A pool robot's battery pack must stay put when its parcel is dropped, and this part holds it. The pack is three upright cells in a row, 18.6 x 55.8 mm and 68 mm high, 150 g, with its leads leaving at the top. From the pack's axis on the housing's floor, with y along the row, it stands on foam squeezed to 2 mm and gets the same foam on top; two bosses 12.5 mm high, with 2.4 mm holes for 2.9 mm tapping screws with 5.5 mm heads, stand at (-7, ±37), and the housing's round wall has a 52 mm radius about x = -32. A drop may throw the pack upward with 50 times its weight, 75 N. The material must not feed a fire, the housing is dry, and 100,000 are built a year.

The pack needs holding on all sides but must still be replaceable, so a hood goes over it from above. It is moulded in flame-retardant ABS, V0, because it surrounds lithium cells.

Inside, the hood is 19.1 x 56.3 mm at the top and widens by 1° toward its mouth, which lets it leave the mould and slip over the pack. The ends are round like the cells, which also clears the housing's wall. The sides are 1.8 mm thick.

The roof lies 72 mm above the floor. That leaves 2 mm over the pack for the foam, so the pack is held by soft pressure and not by hard contact. A 9 x 12 mm opening lets the leads out.

Two ears, 11 mm wide and 2.5 mm thick, sit on the bosses. In a drop each takes 37 N at about 7.5 mm from the hood: 278 N·mm / 11.5 mm³ = 24 MPa. The hood's wall must carry the same moment, and over a flat ear's width its 1.8 mm would give only 5.9 mm³: 47 MPa, more than the 40 MPa or so at which V0 ABS yields. The screws also stand 7 mm beside the pack's axis, so each ear is twisted by 37 N x 7 mm = 259 N·mm, which adds 13 MPa of shear.

Each ear therefore has a rib along both edges, 1.2 mm thick at its foot and 10 mm high at the hood's wall. The ribs fall toward the screw, whose head fits between them. Ear and ribs together have about 50 mm³, so they bend at only 6 MPa, and they pass the moment to the wall as a push and a pull, 278 N·mm / 7 mm = 40 N each. Half of the pull comes near the middle of the hood's round end, and bends it by at most 20 N x 10.5 mm / 2 = 105 N·mm. Over 10 mm of the wall's height, 5.4 mm³, that is 19 MPa. ABS stands this, and the twist's 13 MPa of shear. Drops are to be tested.

CAD program (CadQuery, mm):

```python
"""Battery holder. A hood over the pack, centred on the pack's axis; z = 0 lies 15.5 below the housing's floor."""

import math
import cadquery as cq

WALL = 2.5  # thickness of the ears
THICK = 3  # thickness of the housing's floor
SMALL_CLEAR = 3.2
POD_LOW = 12.5
POD_FLOOR = POD_LOW + THICK
BATTERY_X, CELL_D, PACK_H, PAD_T, HOLDER_Z, HOLDER_EARS = 32, 18.6, 68, 3, 28, [(25, 37), (25, -37)]


def tan(degrees):
    return math.tan(math.radians(degrees))


def block(w, l, z0, z1, draft=1, r=0):
    """A drafted block, rib or pocket: w by l at z0 with corners of radius r, narrowing toward z1."""
    high = abs(z1 - z0)
    if draft < 0:
        more = high * tan(-draft)
        return block(w + 2 * more, l + 2 * more, z1, z0, -draft, r and r + more)
    profile = cq.Sketch().rect(w, l)
    if r:
        profile = profile.vertices().fillet(r).reset()
    return cq.Workplane("XY", origin=(0, 0, z0)).placeSketch(profile).extrude(high, taper=draft)


PACK_LOW = POD_FLOOR + PAD_T - 1  # the pack stands between two foam pads, each squeezed by a third
HOLDER_ROOF = PACK_LOW + PACK_H + PAD_T - 1

w, l, wall = CELL_D + 0.5, 3 * CELL_D + 0.5, 1.8
holder = block(w + 2 * wall, l + 2 * wall, HOLDER_ROOF + wall, HOLDER_Z, -1, w / 2 + wall - 1)
for x, y in HOLDER_EARS:
    ear = block(11, 17.5, HOLDER_Z, HOLDER_Z + WALL, 1, 4)
    screw = cq.Workplane("XY", origin=(x - BATTERY_X, y, HOLDER_Z - 1)).circle(SMALL_CLEAR / 2).extrude(5)
    holder = holder.union(ear.translate((x - BATTERY_X + 0.5, y * 0.87, 0))).cut(screw)
for x in (-11, -2):  # ribs along the ears' edges, which fall toward the screws; each runs from ear to ear until the hood is hollowed
    rib = block(1.2, 84, HOLDER_Z, HOLDER_Z + 10, 0.5).intersect(block(60, 78, HOLDER_Z - 1, HOLDER_Z + 11, 35))
    holder = holder.union(rib.translate((x, 0, 0)))
holder = holder.cut(block(w, l, HOLDER_ROOF, HOLDER_Z - 1, -1, w / 2 - 1))
holder = holder.cut(block(9, 12, HOLDER_ROOF - 1, HOLDER_ROOF + 3, 0, 2))  # way for the leads

result = holder
```
